A long steel bellows in a vacuum capacitor needs support from inside to keep its folds straight, and a path for about 10 W of heat to the plate above it. The folds have a 48 mm bore and slide past the part over a 25 mm stroke. The plate, our datum, has a spigot of 44.9 mm diameter, 3 mm long, pointing down. At full lift the moving electrode's hub comes up to 64.2 mm below the datum. The space is filled with air, the joint to the plate is brazed at 850 °C, and 1,500 are needed a year.

Heat decides the material: copper. A tube of 47 mm outside and 45 mm inside has a section of 145 mm². If 10 W enter evenly over its length, its lower end runs only about 5 K hotter than the plate.

The outside stands 0.5 mm clear of the folds. That is close enough to guide them and to pick up their heat through the air, yet leaves them free to slide. The length of 62 mm covers nearly all of the shortened bellows and stops 2.2 mm before the electrode's hub at full lift. The lower outer edge is rounded to R0.5 so that the folds pass without catching.

The bore fits over the plate's spigot with 0.1 mm for the braze, so the tube needs no flange. It is simply turned from tube.

The model, in build123d:

```python
"""Bellows liner. Stands 0.5 inside the folds: it keeps them straight and takes their heat."""

from build123d import *

DOWN = (Align.CENTER, Align.CENTER, Align.MAX)
RIM_R = 0.5
LINER_D = 47
LINER_BORE = 45
LINER_L = 62


def rims(part, z, *diameters):
    """The circular edges of those diameters at height z."""
    return [e for e in part.edges().filter_by(GeomType.CIRCLE)
            if abs(e.arc_center.Z - z) < 0.001 and any(abs(2 * e.radius - d) < 0.001 for d in diameters)]


with BuildPart() as p:
    Cylinder(LINER_D / 2, LINER_L, align=DOWN)
    Hole(LINER_BORE / 2)
    fillet(rims(p, -LINER_L, LINER_D), RIM_R)

result = p.part
```
